This conductor takes one pole of a generator, 376 A at 480 V, from the winding's leads to the main breaker. A set has four, 70 mm apart, so we need 600 a year, all alike.

Zero is the middle of the lead joint, level with the top of an insulating board.
- Leads: two M12 cable lugs, one on each face of an upright end, 85 mm down. On three poles a current transformer, 36 mm high with a 41 x 10.6 mm window, sits round that end, centred 45 mm down.
- Board: 9 mm holes for M8 at 100 and 220 mm.
- Wall: at 300 mm the conductor passes an opening from 103 mm below to 35 mm above zero.
- Breaker: an upright contact face at 520 mm, facing away from the leads, in a recess 52 mm wide that is open at the top. Its M12 thread is 45 mm down.
- A voltage-sensing wire needs an M5 thread at 38 mm, and one pole an M10 earth bond at 340 mm.

The air is warm and damp.

Leads and breaker both join on upright faces, with a board and a wall opening between them. The conductor is therefore a flat bar with both ends bent down: ETP copper, bent, drilled, tapped, then tinned so that its joints don't corrode.

The transformer's window sets the section at 40 x 10 mm. That gives 376 / 400 = 0.94 A/mm2, and 376 / 290 = 1.3 A/mm2 beside the 11 mm bond hole. The whole bar loses about 4 W.

The lead end hangs 115 mm below the bar's top. This leaves straight bar for the transformer above the lugs, and it slides on from below. The breaker end hangs 75 mm and drops into the open recess with 6 mm at each side. Both bends have an inside radius of 10 mm, the bar's thickness.

Sensing wire and earth bond have holes of their own in the copper, so neither contact depends on pressure through the board. Every bar has both, so the four are interchangeable.

The model, in OpenSCAD:

```openscad
// Phase bar. y = 0 is the middle of the lead joint, and the breaker lies toward -y.
// z = 0 is the bar's top, 10 mm above the top of the board, which is the brief's zero.
// BUS_Z, LUG_Z and BREAKER_Z are heights above the floor under the set.

$fn = 96;

T = 2;  // sheet of the house, the guards and the boxes
CLEAR_8 = 9;
CLEAR_10 = 11;
CLEAR_12 = 13.5;
HOUSING_W = 600;
BUS_W = 40;
BUS_T = 10;
BUS_BEND = 10;
BAR_EDGE = 20;
BUS_Z = 1270;
LUG_Z = 1175;
BOARD_Y = -160;
// terminals in the bars, so that no contact is pressed through the board
SENSING_Y = -38;
BOND_Y = -340;
BRIDGE_H = 188;
BREAKER_Z = 1100;
BREAKER_STUD = 115;
BREAKER_PAD = 30;
BOLT_PITCH = 120;
eps = 0.01;

PAD_Y = -HOUSING_W / 2 - T - BRIDGE_H - BREAKER_PAD;

function arc(centre, r, start, end, steps = $fn / 4) =
    [for (k = [0 : steps])
        let (a = start + (end - start) * k / steps)
        centre + r * [cos(a), sin(a)]];

// The section of a phase bar in (y, z), from its lugs over the board to the breaker.
module bus_way() {
    outer = BUS_BEND + BUS_T;
    lug_end = LUG_Z - BAR_EDGE - BUS_Z;
    breaker_end = BREAKER_Z + BREAKER_STUD - BAR_EDGE - BUS_Z;
    lug_bend = [BUS_T / 2 - outer, -outer];
    breaker_bend = [PAD_Y - BUS_T + outer, -outer];

    polygon(concat(
        [[BUS_T / 2, lug_end]],
        arc(lug_bend, outer, 0, 90),
        arc(breaker_bend, outer, 90, 180),
        [[PAD_Y - BUS_T, breaker_end], [PAD_Y, breaker_end]],
        arc(breaker_bend, BUS_BEND, 180, 90),
        arc(lug_bend, BUS_BEND, 90, 0),
        [[-BUS_T / 2, lug_end]]
    ));
}

// Drills through the bar's thickness, from z = 0 down.
module hole(d) {
    translate([0, 0, -BUS_T - eps])
        cylinder(d = d, h = BUS_T + 2 * eps);
}

module phase() {
    difference() {
        rotate([90, 0, 90])
            linear_extrude(BUS_W, center = true)
                bus_way();

        // bolts of the lugs and of the breaker
        for (p = [[0, BUS_T / 2, LUG_Z - BUS_Z],
                  [0, PAD_Y, BREAKER_Z + BREAKER_STUD - BUS_Z]])
            translate(p) rotate([-90, 0, 0]) hole(CLEAR_12);

        // bolts to the board
        for (side = [-1, 1])
            translate([0, BOARD_Y + side * BOLT_PITCH / 2, 0]) hole(CLEAR_8);

        translate([0, BOND_Y, 0]) hole(CLEAR_10);
        translate([0, SENSING_Y, 0]) hole(5);
    }
}

phase();
```
